This plate closes the top of a six-armed spray drone's hub; we need 200 a year. Datum: hub axis, arms every 60° from +x. Millimetres.

- Arm blocks below: M3 bolts 84 and 122 out, 18.5 each side of the arm line.
- Pillars: M3 at radius 90, midway between arms.
- Leg braces: M4 at x ±78.4 and ±94.9, y ±62.
- Screw heads 5.5 wide already stand on the blocks: 103 out on each arm line, and 91.5 out, 18.5 each side.
- M4 heads 7 wide, 26 below, need a key from above: x ±68.9 and ±104.4, y ±62.
- A six-sided circuit board, flats facing the arms, must lift out through the middle. Its sockets reach 60 from the axis.
- The cover's inside is 138 out at the arms, 132 between.

Each arm can push its four bolts inward with 1.2 kN in the plate's plane.

The load lies in the plane, so a flat sheet does the work and a laser cuts everything in one go. I take 7075, 2 mm thick. Four bolts share 1.2 kN, so each hole bears 300 N / (3 x 2 mm²) = 50 MPa.

The middle opening is a hexagon 62 from axis to flat, 2 mm outside the board's sockets, with 12 mm corner radii. The outline has twelve rounded sides, 134 out at the arms and 128.6 between. That leaves 12 mm outside the outermost bolts and still clears the cover.

Holes come in two kinds. Those that fasten the plate are 3.4 and 4.5 mm. Those over other screws are 6.5 and 7.5 mm, so the plate drops over standing heads and a leg screw can be drawn out without removing it. Two further 20 mm holes lie at y ±109.

The model, in build123d:

```python
"""Upper plate. It goes on over the screw heads that stand on the arm blocks, and a key reaches the legs' M4 screws through it."""

from math import cos, radians, sin, tan
from build123d import *

ARM_Z = 436
ARM_ANGLES = [60 * k for k in range(6)]  # arm 1 points right, arms 5 and 6 forward
GAP_ANGLES = [a + 30 for a in ARM_ANGLES]
CLEAR = {2.5: 2.9, 3: 3.4, 4: 4.5, 5: 5.5, 6: 6.6}
PLATE_T, PLATE_GAP = 2, 40
LOWER_Z = ARM_Z - PLATE_GAP / 2 - PLATE_T
TWELVE = 0.96  # the sides between the arms stand this much nearer the middle than those at the arms
UPPER_APOTHEM = 134
HATCH_APOTHEM = 62  # the board lifts out through the upper plate
SOCKET_R = 103
SOCKET_BOLT_Y = 18.5
SOCKET_BOLTS, CAP_BOLTS = ([(x, side * SOCKET_BOLT_Y) for x in row for side in (-1, 1)] for row in ((-19, 19), (-11.5,)))
HEAD_HOLES = {3: 6.5, 4: 7.5}  # in the upper plate, over screws that don't hold it
SPACER_R = 90
SKID_X = 230
SKID_Z = 14
LEG_Y = 62
LEAN = 20
LEG_TOP_X = SKID_X - (LOWER_Z - SKID_Z) * tan(radians(LEAN))
LEG_SCREWS = (-15.5, 20)
BRACE_SCREW_IN = 9.5
UP = (Align.CENTER, Align.CENTER, Align.MIN)
CUT = Mode.SUBTRACT


def polar(r, angle, centre=(0, 0)):
    return centre[0] + r * cos(radians(angle)), centre[1] + r * sin(radians(angle))


def holes(d, places, z0, z1):
    with Locations([(x, y, min(z0, z1)) for x, y in places]):
        Cylinder(d / 2, abs(z1 - z0), align=UP, mode=CUT)


def twelve_sided(apothem, z=0):
    """The hub's plan: a short side at each arm, a long one between them."""
    half = apothem * (TWELVE - cos(radians(30))) / sin(radians(30))
    with BuildSketch(Plane.XY.offset(z)) as sketch:
        Polygon(*[polar(side * half, a + 90, polar(apothem, a)) for a in ARM_ANGLES for side in (-1, 1)], align=None)
        fillet(sketch.vertices(), apothem * 0.3)
    return sketch.sketch


SOCKET_PLACES, CAP_PLACES = ([polar(y, a + 90, polar(SOCKET_R + x, a)) for a in ARM_ANGLES for x, y in bolts] for bolts in (SOCKET_BOLTS, CAP_BOLTS))
SPACER_PLACES = [polar(SPACER_R, a) for a in GAP_ANGLES]
STOP_PLACES = [polar(SOCKET_R, a) for a in ARM_ANGLES]
BRACE_SCREWS = (LEG_SCREWS[0] + BRACE_SCREW_IN, LEG_SCREWS[1] - BRACE_SCREW_IN)
LEG_PLACES, BRACE_PLACES = ([(side * (LEG_TOP_X + x), y) for side in (1, -1) for y in (-LEG_Y, LEG_Y) for x in row] for row in (LEG_SCREWS, BRACE_SCREWS))

with BuildPart() as plate:
    extrude(twelve_sided(UPPER_APOTHEM), PLATE_T)
    with BuildSketch() as hatch:
        RegularPolygon(HATCH_APOTHEM, 6, major_radius=False, rotation=30)
        fillet(hatch.vertices(), 12)
    extrude(amount=PLATE_T, mode=CUT)
    holes(CLEAR[3], SOCKET_PLACES + SPACER_PLACES, 0, PLATE_T)
    holes(HEAD_HOLES[3], CAP_PLACES + STOP_PLACES, 0, PLATE_T)
    holes(CLEAR[4], BRACE_PLACES, 0, PLATE_T)
    holes(HEAD_HOLES[4], LEG_PLACES, 0, PLATE_T)
    holes(20, [(0, -109), (0, 109)], 0, PLATE_T)

result = plate.part
```
